Between the chassis and the slide-in weapon of a 454 g robot stands this wall. x is from the centreline, heights from the axle.

It is glued between side walls with outer faces at x ±91. Their notches, 3 deep, are 10.2 high at 13 and -7, plus one from -24 to -22. Floor and lid (inner faces at -24 and 24, 3 thick) take 10 mm tabs at x ±15; the lid lifts off.

The weapon enters from the front, and must do so one way up only. It has four 3 mm uprights at x ±45 and ±61, bearing on the wall from -18 to -5, each with a tongue 7 high at -11.5. Its top has a tongue 20 wide at heights 18 to 21. Two keys and two M3 screws, with 0.2 mm of play, also hold the weapon to the floor. Motor leads cross at x ±51 to 53, heights 10 to 13.

A hard hit drives one side's pair of uprights back with about 400 N, acting at x 41.9, for half a millisecond. Keep it under 13 g. 120 a year.

Four uprights bring the hits in low down, so that is where the sheet stays solid: from x 34 to 67 on each side, below height -3. Above it, windows of 48 x 20.5 mm save weight and let the motor leads through. More openings in the middle and at the ends bring the wall to about 11.4 g. It is 3 mm MDF, cut by laser.

The tongue slots are 3.4 x 7.4 mm. The slot for the top's tongue is 20.4 mm wide and 4 mm high, and sits above the axle only. An inverted weapon's uprights would find the windows, but its top's tongue meets solid sheet at -21 to -18, so it won't enter.

Each upright bears on about 5.6 × 3 = 17 mm² above and below its tongue. A hit acts inboard of both, so the inner one takes 400 × 19.1 / 16 = 478 N, or 478 / 17 = 28 MPa. MDF crushes along the sheet at roughly 10 to 20 MPa, so the first hard hit may already bruise it, and this spot needs testing first.

Nor can the sheet stop such a hit alone. The push comes 12.5 mm above the floor, so even all 33 mm of solid sheet would bend at 478 × 12.5 / (33 × 3² / 6) = 121 MPa, and MDF breaks at about 40. The weapon's keys and screws must take at least two thirds of the push, and the same test has to show that they do.

CAD program (build123d, mm):

```python
"""Front wall, drawn flat: x from the centreline, y up from the axle, z from the rear face to the front.

The module is the weapon, and its cradles are the uprights.
"""

from build123d import *

T = 3  # MDF
SLIDE = 0.4  # of a tab that is lifted out by hand
FINGER = 10
CORNER = 4  # radius in windows
WIDTH = 182
HEIGHT = 54
INSIDE = HEIGHT - 2 * T
DECK_X = WIDTH / 2 - T  # edge of top plate and floor, between their fingers
CORNER_FINGERS = [(13, FINGER), (-7, FINGER), (-27, FINGER)]  # height, length; the lowest runs out at the floor
FRONT_TABS = [-15, 15]
BAY_WINDOW, BAY_WINDOW_X = (48, 17.5), 60  # width, and height of its top edge
SILL = -3  # the front wall's bay windows end here, over the slots for the cradles
SILL_WINDOWS, SILL_WINDOW_UP = [(0, 24), (-25, 18), (25, 18), (-75.5, 17), (75.5, 17)], -12.5  # x, width
SILL_WINDOW_H = 10
FRONT_SLOTS = [(0, 20), (-18, 8), (18, 8), (-27, 3), (27, 3)]  # x, width
FRONT_SLOT_H, FRONT_SLOT_UP = 16, 6.5
BAR_TONGUE, BAR_SLOT_H = 20, 4  # the module's top enters the front wall, high up only: the module enters one way up
MODULE_H = 42
MODULE_INSIDE = MODULE_H - 2 * T
CRADLE_X = (45, 61)
TONGUE_H, TONGUE_UP = 7, -11.5
SIDES = (-1, 1)  # right, left


def both(x, y):
    return [(side * x, y) for side in SIDES]


def cross_wall(top_tabs, floor_tabs):
    """The outline with its fingers."""
    with BuildSketch(mode=Mode.PRIVATE) as wall:
        Rectangle(2 * DECK_X, INSIDE)
        for up, length in CORNER_FINGERS:
            with Locations((0, up)):
                Rectangle(WIDTH, length)
        Rectangle(WIDTH, INSIDE, mode=Mode.INTERSECT)
        with Locations([(x, INSIDE / 2) for x in top_tabs], [(x, -INSIDE / 2) for x in floor_tabs]):
            Rectangle(FINGER, 2 * T)
    return wall.sketch


with BuildPart() as wall:
    with BuildSketch():
        add(cross_wall(FRONT_TABS, FRONT_TABS))
        with Locations(both(BAY_WINDOW_X, SILL)):
            RectangleRounded(BAY_WINDOW[0], BAY_WINDOW[1] - SILL, CORNER, align=(Align.CENTER, Align.MIN), mode=Mode.SUBTRACT)
        for openings, height, up in ((FRONT_SLOTS, FRONT_SLOT_H, FRONT_SLOT_UP), (SILL_WINDOWS, SILL_WINDOW_H, SILL_WINDOW_UP)):
            for x, width in openings:
                with Locations((x, up)):
                    RectangleRounded(width, height, min(CORNER, width / 3), mode=Mode.SUBTRACT)
        with Locations((0, (MODULE_INSIDE - SLIDE) / 2)):
            Rectangle(BAR_TONGUE + SLIDE, BAR_SLOT_H, align=(Align.CENTER, Align.MIN), mode=Mode.SUBTRACT)
        with Locations([place for x in CRADLE_X for place in both(x, TONGUE_UP)]):
            Rectangle(T + SLIDE, TONGUE_H + SLIDE, mode=Mode.SUBTRACT)  # for the cradles' tongues
    extrude(amount=T)

result = wall.part
```
